This plate is the lid of a sealed three-jaw gripper and the track for its wipers. Datum: the gripper's axis; arms at 90°, 210°, 330°.

- Through it: each jaw's pad, 26 × 13 mm with R1 corners, whose centre travels from 30 to 38
- On it: a skirt on each jaw, 47.5 × 21.2 mm on the same centre. A rubber lip 0.6 to 1.1 mm inside the skirt's edge rubs the plate and must never cross an opening or a screw
- Under it: a rubber gasket on arms and end caps, which reach 62 and are 35.2 wide at the tips
- Screws: countersunk M2.5, head Ø5.6, at 33.6 and 58.1 along each arm, 14 either side, and at 18 between the arms

Expect coolant and grit. We build 1,200 grippers a year.

The lip needs a hard, smooth track that doesn't rust, so the plate is 304 sheet, laser-cut, tumbled and passivated.

Each window is the pad plus its 8 mm travel plus 0.5 mm all round: 35 × 14 mm, from 16.5 to 51.5. With the jaw closed the lip's outer end lies at 52.65; with it open the inner end lies at 15.35. So at least 1.15 mm of plate remains under the lip at both ends.

Thickness comes from the screws. A 5.8 mm countersink over a 3.4 mm hole is 1.2 mm deep, so 1.5 mm sheet just holds it, and the heads sit 0.1 mm below the surface. The countersinks along the arms lie 0.5 mm outside the skirt's edge. Countersinks are cut in a jig after the laser. The outline ends at 62, with R4 tips and R16 between the arms.

The model, in FreeCAD:

```python
"""Cover plate."""

import FreeCAD as App
import Part
from FreeCAD import Vector
from math import cos, hypot, radians, sin, tan

ARMS = (90, 210, 330)
LEDGES = (270, 150, 30)
JAW_STROKE = 8
CLEARANCE = {2.5: 3.4, 3: 3.4, 4: 4.5, 5: 5.5, 8: 8.4}
CORNER_R = 4
JAW_PAD_L, JAW_PAD_W, JAW_PAD_R = 26, 13, 1
FINGER_X = 30
REACH, CAP_W = 62, 35.2
PLATE_T, PLATE_CROTCH_R = 1.5, 16
PLATE_THREAD = 2.5
COUNTERSINK_D = 5.8
TIP_SCREW_X, MID_SCREW_X, PLATE_SCREW_Y, INNER_SCREW_R = 58.1, 33.6, 14, 18
WINDOW_GAP = 0.5
WINDOW_X = FINGER_X + JAW_STROKE / 2
WINDOW_L, WINDOW_W = JAW_PAD_L + JAW_STROKE + 2 * WINDOW_GAP, JAW_PAD_W + 2 * WINDOW_GAP


def polar(angle, out, across=0):
    """The point that lies `out` along the direction `angle` and `across` to its left."""
    c, s = cos(radians(angle)), sin(radians(angle))
    return (out * c - across * s, out * s + across * c)


TIP_SCREWS = [polar(arm, TIP_SCREW_X, side * PLATE_SCREW_Y) for arm in ARMS for side in (-1, 1)]
HOUSING_SCREWS = [polar(arm, MID_SCREW_X, side * PLATE_SCREW_Y) for arm in ARMS for side in (-1, 1)]
HOUSING_SCREWS += [polar(ledge, INNER_SCREW_R) for ledge in LEDGES]
PLATE_SCREWS = HOUSING_SCREWS + TIP_SCREWS


def upright_edges(shape):
    return [e for e in shape.Edges if e.BoundBox.ZLength > PLATE_T / 2]


def star(length, width, tip_r, crotch_r):
    """Three arms at 120 degrees, rounded at their tips and where they meet."""
    crotch = width / 2 / tan(radians(60))
    points = [Vector(*polar(arm, x, y)) for arm in ARMS
              for x, y in ((length, -width / 2), (length, width / 2), (crotch, width / 2))]
    body = Part.Face(Part.makePolygon(points + points[:1])).extrude(Vector(0, 0, PLATE_T))
    tips = [e for e in upright_edges(body) if hypot(e.CenterOfMass.x, e.CenterOfMass.y) > width]
    body = body.makeFillet(tip_r, tips)
    crotches = [e for e in upright_edges(body) if hypot(e.CenterOfMass.x, e.CenterOfMass.y) < width]
    return body.makeFillet(crotch_r, crotches)


plate = star(REACH, CAP_W, CORNER_R, PLATE_CROTCH_R)

# Windows for the jaws' pads, which stay under the skirts through the stroke
window = Part.makeBox(WINDOW_L, WINDOW_W, PLATE_T, Vector(WINDOW_X - WINDOW_L / 2, -WINDOW_W / 2, 0))
window = window.makeFillet(JAW_PAD_R, upright_edges(window))
plate = plate.cut([window.rotated(Vector(0, 0, 0), Vector(0, 0, 1), arm) for arm in ARMS])

# Countersunk screw holes, 90 degrees
hole_r = CLEARANCE[PLATE_THREAD] / 2
sink_depth = COUNTERSINK_D / 2 - hole_r
screw_hole = Part.makeCylinder(hole_r, PLATE_T - sink_depth).fuse(
    Part.makeCone(hole_r, COUNTERSINK_D / 2, sink_depth, Vector(0, 0, PLATE_T - sink_depth)))
plate = plate.cut([screw_hole.translated(Vector(x, y, 0)) for x, y in PLATE_SCREWS])

result = plate
Part.show(result)
```
